At the foot of a short stair, a post carries the lower end of the handrail. There is one on each side of the stair.

- It stands on the lowest tread, a 3 mm sheet. The flat area for it is 60 across the stair and reaches 30 back from the bearers' front ends. The bearer under it, a tube 40 wide and 60 high, is flush with the post's outer side.
- The handrail is a tube 60 wide across the stair and 30 thick. It rises at 20° toward the top of the stair.
- The handrail's upper face must meet the post's front face 922 above the tread, in a closed corner.
- A person may lean sideways on the corner with 500 N. Along the stair, the handrail and its other posts brace it.
- Indoor use; hands slide over the corner.
- 20 a year.

Sideways the post is a cantilever from the tread: 500 N × 0.922 m = 461 N m, if the other posts don't help. So the tube's deeper side goes across the stair.

I chose S235 tube, 60 × 30 × 2, with the 60 across. That way its section modulus is about 5,100 mm³ and the stress about 90 N/mm². The 30 side lies along the stair, where the handrail braces the post. The outline also fits both the plain area on the tread and the handrail's section.

Post and handrail meet at 110°, so each is cut 35° from square. The front face is 922 long and the rear one 901. With equal cuts the two tube ends match and close each other, and the weld can be dressed smooth for the hand. The foot is sawn square and welded to the tread. Its inner 20 stand beyond the bearer, where the inner wall's 5 kN would bend the bare 3 mm sheet far past yield. That would leave only the walls over the bearer, with a section modulus of about 1,440 mm³ and a stress of about 320 N/mm², where S235 yields at 235. So I ask the stair's designer for a 30 long piece of 60 × 20 flat bar under each post's overhang, welded to the tread and to the bearer's inner side. Its 60 stands upright, as high as the bearer, and it ends flush with the bearer's front end. The 90 N/mm² holds only with this piece in place, as it backs the inner wall along its whole 30.

The part in OpenSCAD (millimetres):

```openscad
// Bottom newel.

$fn = 96;

RAILING_WALL = 2;
STEP_GOING = 300;
STEP_RISE = 165;
STEP_TOP = 520;
HANDRAIL_W = 30;
HANDRAIL_H = 60;
HANDRAIL_TOP = 1440;
HANDRAIL_SLOPE = 20;
eps = 1;

// Top of a tread; step 0 is the highest.
function step_height(step) = STEP_TOP - step * STEP_RISE;

function handrail_top(run) = HANDRAIL_TOP - run * tan(HANDRAIL_SLOPE);

length = handrail_top(3 * STEP_GOING) - step_height(2);
end = 45 - HANDRAIL_SLOPE / 2;

module oblong(u, v, radius) {
    offset(r = radius) offset(delta = -radius)
        translate([u[0], v[0]]) square([u[1] - u[0], v[1] - v[0]]);
}

// Tube along x, from y = 0 to its width, centred in height. The mitre shortens the side at y = width.
module box_tube(length, width, height, wall, end) {
    difference() {
        rotate([90, 0, 90]) linear_extrude(length + eps)
            oblong([0, width], [-height / 2, height / 2], 1.5 * wall);

        translate([-eps, 0, 0]) rotate([90, 0, 90]) linear_extrude(length + 3 * eps)
            oblong([wall, width - wall], [wall - height / 2, height / 2 - wall], 0.5 * wall);

        translate([length, 0, 0]) rotate([0, 0, end])
            translate([0, -width, -height / 2 - eps])
                cube([2 * width, 3 * width, height + 2 * eps]);
    }
}

box_tube(length, HANDRAIL_W, HANDRAIL_H, RAILING_WALL, end);
```
